One gripper body has a stepped hole for a speed valve that this version doesn't use. Close it.

The hole, with depths from the body's face:
- 5.8 mm in diameter down to 1.4 mm;
- 3.9 mm in diameter down to 2.3 mm, with a tapered mouth;
- M3.5 x 0.35 thread down to 6.35 mm;
- bottom at 7.3 mm.

A 1.9 mm air gallery crosses the hole, centred 6.3 mm below the face. At least 1.2 mm of its height must stay open. It carries air near atmospheric pressure, but dust and moisture must not get in past the plug.

The plug must lie flush, since a mounting plate may cover it, and must come out with a screwdriver. Temperature -10 to 60 °C. Quantity: 3,000 a year.

The hole's steps suggest the plug: a head in the widest, a seal in the next, a thread below. It is turned and threaded from brass C360 bar, slotted and nickel plated.

The head is 5.2 mm in diameter and 1.25 ± 0.05 mm high, plated. A head as high as the sink is deep, 1.4 mm, would end flush only at the exact sizes. At the usual ±0.1 mm on each, it could stand 0.2 mm proud and hold a mounting plate off. The lower head ends between level with the face and 0.3 mm below it. Under the head a neck 3 mm in diameter and 0.9 mm long takes an O-ring with a 0.6 mm cord. The gap to the 3.9 mm wall is 0.45 mm, a squeeze of a quarter. The head seats on metal, so tightening can't over-compress the ring.

The thread ends 4.4 mm under the head, or 5.8 mm below the face. The gallery's top is at 5.35 mm, so the plug dips 0.45 mm into it and leaves 1.45 mm open. The thread is still 3.5 mm long, ten pitches, plenty for a plug without pressure behind it.

The slot is 0.8 x 0.8 mm.

The part in build123d (millimetres):

```python
"""Blanking plug. Z = 0 is the head's underside, 1.4 mm below the body's face; Z points out of the hole.

SERIES lists the sizes of two grippers, of 16 and 10 mm bore. The plug uses only the first one's valve_sink.
"""

from types import SimpleNamespace
from build123d import *

LARGE_LIP = SimpleNamespace(depth=2, width=2.8, groove=3.2)  # pneumatic mini-Y lip seal for the JIS B 2406 groove P12
SMALL_LIP = SimpleNamespace(depth=1.5, width=2.1, groove=2.5)  # the same for the grooves P5, P7 and P8
TWO_WAY = SimpleNamespace(depth=1.75, width=1.4, groove=1.8)  # pneumatic Z-profile piston seal, for air from either side
SERIES = dict(
    # body
    bore=(16, 10),
    length=(44.6, 38.6),
    width=(30.6, 23),
    height=(23.6, 16.4),
    slot_depth=(13.3, 10.3),
    groove_depth=(5.8, 5.4),
    counterbore=(17, 11),  # at both ends; the rear one is the H9 locating recess
    mark_x=(5.2, 4.7),  # two dimples beside the near shaft
    mark_ys=((-11.5, -13.9), (-7.9, -9.9)),
    # mounting threads, ISO metric coarse
    mount_thread=(4, 3),
    broad_from_rear=(24.5, 23),
    broad_pitch=(24, 16),
    broad_depth=(8, 5),
    broad_core=(3.4, 2.6),
    side_from_rear=(30, 27),
    side_pitch=(16, 11.4),
    side_depth=(6.5, 6),
    rear_pattern=((22, 15), (18, 12)),
    rear_depth=(8, 6),
    # air
    port_thread=(5, 3),  # M5 x 0.8 and M3 x 0.5 pneumatic ports
    port_from_rear=(18.5, 19),
    port_pitch=(13, 11),
    port_depth=(6, 4),
    shut_port_floor=(7.3, 5.2),
    shut_passage_ahead=(1, 0),  # of its port's middle; the pistons meet there
    open_passage=(1.2, 0.6),
    valve_from_rear=(7, 7.3),
    valve_z=(-6.5, -5.6),
    valve_sink=(1.4, 0),  # depth of the sink for the plug's head
    valve_floor=(7.3, 5.5),
    gallery_y=(-9, -4.2),
    gallery_z=(-6.5, -6.3),
    # fingers
    pivot_x=(3.9, 2.8),
    pivot_y=(8, 5),
    shaft=(3, 2.5),
    set_screw=(3, 2.5),
    finger_length=(22.6, 17.2),
    finger_flat=(16, 12),
    finger_width=(8, 6.4),
    finger_thick=(7, 4),
    jaw_thread=(3, 2.5),
    jaw_from_tip=(4, 3),
    jaw_pitch=(7, 5.7),
    knee=((-3.2, 4.4), (-1.9, 2.3)),  # outer side of the root, from the pivot
    shoulder=((-1.6, 5.8), (-0.9, 5.2)),
    fork_width=(7, 5.6),
    fork_reach=(9.3, 6),
    # rollers
    roller_at=((2.5, 5), (2.5, 4.5)),  # behind and outboard of the pivot
    roller_d=(4, 3.2),
    roller_length=(5, 4),
    needle_roller=((2, 7.8), (1.5, 5.8)),  # DIN 5402-3
    centre_roller_d=(4.5, 3.2),
    pin_d=(3, 2),
    pin_head=((4, 0.5), (2.8, 0.4)),
    e_ring=((2.3, 6, 0.6), (1.5, 4, 0.4)),  # DIN 6799: groove, outside, thickness
    # pistons
    rod=(8, 5),
    rod_nose=(2.8, 2),  # ahead of the centre pin
    rod_slot=(4.6, 2.8),
    rod_slot_depth=(8, 6),
    wing_span=(28.4, 21),
    wing_thick=(1.9, 1.4),  # sheet of 2 and 1.5, ground on the track
    spigot=(11, 7),
    hub=(11, 6.5),  # carries the magnet
    bumper_d=(12.5, 7.5),
    land=(1.2, 1.5),  # beside a piston seal
    a_seal=(LARGE_LIP, TWO_WAY),
    b_seal=(LARGE_LIP, SMALL_LIP),
    rod_seal=(SMALL_LIP, SMALL_LIP),
    circlip=((17.8, 3.9, 2.1, 1.7, 4.4), (11.4, 3.3, 1.5, 1.2, 3)),  # DIN 472: groove, lug, back, plier hole, gap
    # ratings at 0.5 MPa
    moment=(0.31, 0.10),  # N m a finger
    payload=(0.155, 0.05),  # kg, a tenth of the grip 20 mm from the pivot
    place=((0, 0), (17.2, -53.1)),
)
G16, G10 = GRIPPERS = [SimpleNamespace(**{name: pair[i] for name, pair in SERIES.items()}) for i in (0, 1)]
EDGE = 0.15  # chamfer of the smallest pieces
VALVE_THREAD = 3.5
VALVE_SHANK = 4.4
VALVE_NECK = (3, 0.9)
PLUG_HEAD, PLUG_SINK_D, PLUG_SLOT = 5.2, 5.8, 0.8
PLUG_HEAD_HEIGHT = G16.valve_sink - 0.15  # 1.25 ± 0.05, plated, so that it never stands proud of the face
LOW = (Align.CENTER, Align.CENTER, Align.MIN)
HIGH = (Align.CENTER, Align.CENTER, Align.MAX)


def half_section(*points):
    """The sketch of a turned shape about Z, from (diameter, z) corners."""
    with BuildSketch(Plane.XZ) as section:
        with BuildLine():
            Polyline(*[(d / 2, z) for d, z in points], close=True)
        make_face()
    return section.sketch


def valve_shank_section():
    """The O-ring's neck and the fine thread under the plug's head."""
    neck, length = VALVE_NECK
    return half_section((0, 0), (neck, 0), (neck, -length), (VALVE_THREAD, -length),
                        (VALVE_THREAD, (VALVE_THREAD - neck) / 2 - VALVE_SHANK), (neck, -VALVE_SHANK), (0, -VALVE_SHANK))


with BuildPart() as part:
    Cylinder(PLUG_HEAD / 2, PLUG_HEAD_HEIGHT, align=LOW)
    chamfer(part.edges().sort_by(Axis.Z)[-1], EDGE)
    revolve(valve_shank_section(), Axis.Z)
    with Locations((0, 0, PLUG_HEAD_HEIGHT)):
        Box(PLUG_SLOT, PLUG_SINK_D, PLUG_SLOT, align=HIGH, mode=Mode.SUBTRACT)

result = part.part
```
